Gangways 2,400 mm long, high up on a yard crane, need a hand rail and a knee rail. Two flat posts stand 1,254 mm apart, centred on the gangway. From the floor, their seats for the rails are at 1,130 and 610 mm, cut for members 35 mm high. A person may fall against the rail anywhere with 1 kN, and gloves and sleeves must not catch on open ends. The rails must stay within the gangway's length. The tube bender takes 6 m, and 600 gangway sides are fitted each year.

Hand rail and knee rail become one closed loop, so there are no open ends and only one joint to weld. It is bent from 35 mm square S355 tube with 2.5 mm walls, which fits the posts' seats. The long sides are 520 mm apart, like the seats.

Between the centres of its ends the loop is 2,240 mm long, 2,275 overall, so it stays some 60 mm inside the gangway at each end. With corners of 130 mm radius the tube is 5.3 m long and comes from one 6 m length.

The worst push is at an end, 493 mm beyond a post: 1 kN × 493 mm / 3,290 mm³ = 150 MPa, even before the end bend shares it with the knee rail. The seam lies in the middle of the lower run, between the posts and away from hands.

The part in CadQuery (millimetres):

```python
"""Long rail loop. Guards a gangway. The origin is the middle of the hand rail, 1130 above the floor; y points up."""

import cadquery as cq

RAILING_W, RAILING_WALL, RAILING_R, RAILING_GAP = 35, 2.5, 130, 520
LOOP = {"Short rail loop": 480, "End rail loop": 780, "Middle rail loop": 1240, "Long rail loop": 2240}  # between the centres of the ends


def loop_path(length):
    """Hand rail and knee rail as one closed loop, with the seam below."""
    return [(0.5, -RAILING_GAP, 0), (length / 2, -RAILING_GAP, 0), (length / 2, 0, 0), (-length / 2, 0, 0), (-length / 2, -RAILING_GAP, 0), (-0.5, -RAILING_GAP, 0)]


path = loop_path(LOOP["Long rail loop"])
result = (
    cq.Workplane("YZ", origin=path[0])
    .rect(RAILING_W, RAILING_W)
    .rect(RAILING_W - 2 * RAILING_WALL, RAILING_W - 2 * RAILING_WALL)
    .sweep(cq.Wire.makePolygon(path).fillet(RAILING_R))
)
```
